- Turns a small motor's rotation into the 1 mm stroke of an air pump.
- Motor shaft: 2.0 mm in diameter, plain, ending 1.5 mm beyond the bearing's middle plane. Speed about 4,000 rpm; stall torque 3 N mm.
- Ball bearing: bore 5 mm, width 3 mm, inner ring 6.1 mm outside. Its inner ring must not creep, and nothing may rub on the outer ring, which starts at 6.14 mm.
- On the motor side a fixed wall stands 4.5 mm from the bearing's middle plane.
- Radial load from the pump: 2.8 N, once a turn.
- 20,000 needed each year.

A 1 mm stroke needs a throw of 0.5 mm, so the shaft bore sits 0.5 mm off the journal's axis. I turn the piece from free-cutting brass bar and ream the bore off centre.

The journal is 5.004 mm in diameter and 3 mm long, a light press in the bearing, with a 0.2 mm chamfer to start it. A 5.8 mm hub forms the shoulder; being smaller than 6.1 mm, it touches only the inner ring. The hub is 2.5 mm long and ends 0.5 mm short of the wall.

The thinnest wall, between bore and journal, is 2.502 − 0.5 − 1.015 = 0.99 mm. That leaves no sensible room for a set screw, so the 2.03 mm bore is bonded to the shaft with retaining compound. Over 5.5 mm of length, the stall torque shears the bond with only 3/(π × 2 × 5.5 × 1) = 0.09 MPa.

CAD program (OpenSCAD, mm):

```openscad
// Eccentric.

$fn = 96;

THROW = 0.5;
BEARING_BORE = 5;
BEARING_W = 3;
CRANK_D = BEARING_BORE + 0.004;  // k5 in the bearing
CRANK_BORE = 2.03;  // retaining compound holds 300 N mm on the shaft
CRANK_EDGE = 0.2;
HUB_D = 5.8;
HUB_L = 2.5;

eps = 0.01;

module crank() {
    rotate([0, 90, 0])
        difference() {
            translate([0, THROW, 0])
                rotate_extrude()
                    polygon([
                        [0, -BEARING_W / 2],
                        [CRANK_D / 2 - CRANK_EDGE, -BEARING_W / 2],
                        [CRANK_D / 2, -BEARING_W / 2 + CRANK_EDGE],
                        [CRANK_D / 2, BEARING_W / 2],
                        [HUB_D / 2, BEARING_W / 2],
                        [HUB_D / 2, BEARING_W / 2 + HUB_L],
                        [0, BEARING_W / 2 + HUB_L]
                    ]);
            translate([0, 0, -BEARING_W / 2 - eps])
                cylinder(d = CRANK_BORE, h = BEARING_W + HUB_L + 2 * eps);
        }
}

crank();
```
